This is the right side beam of a spraying drone's frame. It joins two corner nodes and carries the hopper's load cells. Datum: a point on its axis, x forward, z up.

- Nodes: tongues 20.7 x 55.7 mm, drafted to a height of 55.0 mm at the outer wall, enter 50 mm deep. Their shoulders cross the axis at x = 173 and -200, leaning back 16° and 12° at the top. M5 cross bolts at (157, 12), (139, -12), (-190, 12), (-160, -12).
- M4 screws, reachable from outside only. Top, z = 30: x = -72, -58, 24, 60, 80, 94. Underside, z = -30: x = -95, -30, 80. Inner face: (-136, -17), (-139, 11). Outer face: (49, -9), (41, 15), (-62, 10), (-55, -15).
- A 250 mm disc must pass between both beams, whose axes lie 295 mm apart.

Load: 296 N m of vertical bending. Wet fertiliser dust. 10,000 a year.

The tongues need a hollow beam, and everything else needs flat faces, so I take an extruded box of 6061-T6, 25 x 60 x 2 mm. Its 21 x 56 mm inside leaves 0.15 mm round each tongue for adhesive, growing to 0.5 mm above and below it at the outer wall. Ordinary extrusion tolerance on 56 mm is about ±0.4 mm, more than this play allows, so the order must hold the inside to 21 and 56 mm, +0.4/0, or some tongues won't enter. Two beams leave 270 mm between them, 10 mm on each side of the disc.

The section is constant, so the work is two bevelled saw cuts, 16° and 12°, and drilling in a jig. Nobody can reach inside to hold a nut, and 2 mm is too thin for an M4 thread. All fifteen M4 points are therefore 6 mm holes for rivet nuts, countersunk to 7 mm so that the heads lie flush.

The weakest section is at x = 80, where a top and a bottom hole coincide. There 296 N m / 4,080 mm³ gives 73 MPa, against a yield of about 240. Anodising protects it from the fertiliser, except where the knurls of the stainless rivet nuts cut through to bare aluminium, which would corrode there. Each nut must therefore be set in wet sealant.

CAD program (OpenSCAD, mm):

```openscad
// Right beam.

$fn = 96;

BEAM_W = 25;
BEAM_H = 60;
BEAM_WALL = 2;
BEAM_Z = 530;
BEAM_SLOPE = 6;
MITRE_X = -55;
TONGUE_BOLTS = [[12, 12], [36, -12]];
RIVET_NUT_D = 6;
RIVET_NUT_HEAD = 7;
// x, z, turn, cant, azimuth, cone, clip
FRONT = [230, 501, 0, 10, 49, -3, 65];
REAR = [-255, 561, 180, 6, 51, 3, 55];
FOLD_PIN = [12, 29];
BATTERY_X = -137;
GUIDE_SCREW_ZS = [527, 555];
CELL_XS = [-34, 118];
CELL_SCREWS = [24, 38];
LOCK_X = (CELL_XS[0] + CELL_XS[1]) / 2;
LOCK_SCREWS = [-18, 18];
CLIP_SCREWS = [-10, 16];
COUPLING_X = -30;
CABLE_CLIP_XS = [-95, 80];
CLEAR_5 = 5.5;
side = -1;
eps = 0.01;

// A point of the machine's XZ plane, as [x, z] along and across the beam.
function in_beam(x, z) = [
    x * cos(BEAM_SLOPE) - (z - BEAM_Z) * sin(BEAM_SLOPE),
    x * sin(BEAM_SLOPE) + (z - BEAM_Z) * cos(BEAM_SLOPE)
];

// Between the arm roots of one end: its origin, outward sign and tilt to the beam.
function bay(end) = in_beam(end[0], end[1]);
function outward(end) = cos(end[2]);
function tilt(end) = BEAM_SLOPE + end[3];

// Where the line at height z along the side beam crosses the plane x of a bay.
function beam_x(end, x, z) =
    bay(end)[0] + (outward(end) * x - (z - bay(end)[1]) * sin(tilt(end))) / cos(tilt(end));

function tongue_bolts(end) =
    [for (b = TONGUE_BOLTS) [beam_x(end, MITRE_X - b[0], b[1]), b[1]]];

// Screws of the clip that holds a folded arm, square to the arm's axis.
function clip_screws(end) =
    let (
        s = outward(end),
        back = FOLD_PIN[0] * (1 + cos(end[4])) - FOLD_PIN[1] * sin(end[4]),
        arm = bay(end) + s * back * [cos(tilt(end)), sin(tilt(end))],
        rise = tilt(end) - s * end[5],
        middle = arm[0] - arm[1] / tan(rise) - s * end[6] / sin(rise)
    )
    [for (v = CLIP_SCREWS) [middle - s * v * sin(rise), s * v * cos(rise)]];

module rivet_nut_hole(wall) {
    sink = (RIVET_NUT_HEAD - RIVET_NUT_D) / 2;
    rotate_extrude()
        polygon([
            [0, eps],
            [RIVET_NUT_HEAD / 2 + eps, eps],
            [RIVET_NUT_D / 2, -sink],
            [RIVET_NUT_D / 2, -wall - 1],
            [0, -wall - 1]
        ]);
}

module wall_nuts(out, spots) {
    for (p = spots)
        translate([p[0], out * BEAM_W / 2, p[1]])
            rotate([-90 * out, 0, 0])
                rivet_nut_hole(BEAM_WALL);
}

// A side beam's rivet nuts: battery guide, arm clips, load cells, hopper lock, and the fittings under it.
module side_beam_nuts(side) {
    wall_nuts(-side, [for (z = GUIDE_SCREW_ZS) in_beam(BATTERY_X, z)]);
    for (end = [FRONT, REAR])
        wall_nuts(side, clip_screws(end));
    for (x = CELL_XS, s = CELL_SCREWS)
        translate([x - s, 0, BEAM_H / 2])
            rivet_nut_hole(BEAM_WALL);
    for (along = LOCK_SCREWS)
        translate([LOCK_X + along, 0, BEAM_H / 2])
            rivet_nut_hole(BEAM_WALL);
    for (x = concat([COUPLING_X], CABLE_CLIP_XS))
        translate([x, 0, -BEAM_H / 2])
            rotate([180, 0, 0])
                rivet_nut_hole(BEAM_WALL);
}

difference() {
    // Mitred at both ends
    rotate([90, 0, 0])
        linear_extrude(BEAM_W, center = true)
            polygon([
                [beam_x(REAR, MITRE_X, -BEAM_H / 2), -BEAM_H / 2],
                [beam_x(FRONT, MITRE_X, -BEAM_H / 2), -BEAM_H / 2],
                [beam_x(FRONT, MITRE_X, BEAM_H / 2), BEAM_H / 2],
                [beam_x(REAR, MITRE_X, BEAM_H / 2), BEAM_H / 2]
            ]);

    // Hollow
    translate([REAR[0], -BEAM_W / 2 + BEAM_WALL, -BEAM_H / 2 + BEAM_WALL])
        cube([FRONT[0] - REAR[0], BEAM_W - 2 * BEAM_WALL, BEAM_H - 2 * BEAM_WALL]);

    for (p = concat(tongue_bolts(FRONT), tongue_bolts(REAR)))
        translate([p[0], 0, p[1]])
            rotate([90, 0, 0])
                cylinder(d = CLEAR_5, h = 2 * BEAM_W, center = true);

    side_beam_nuts(side);
}
```
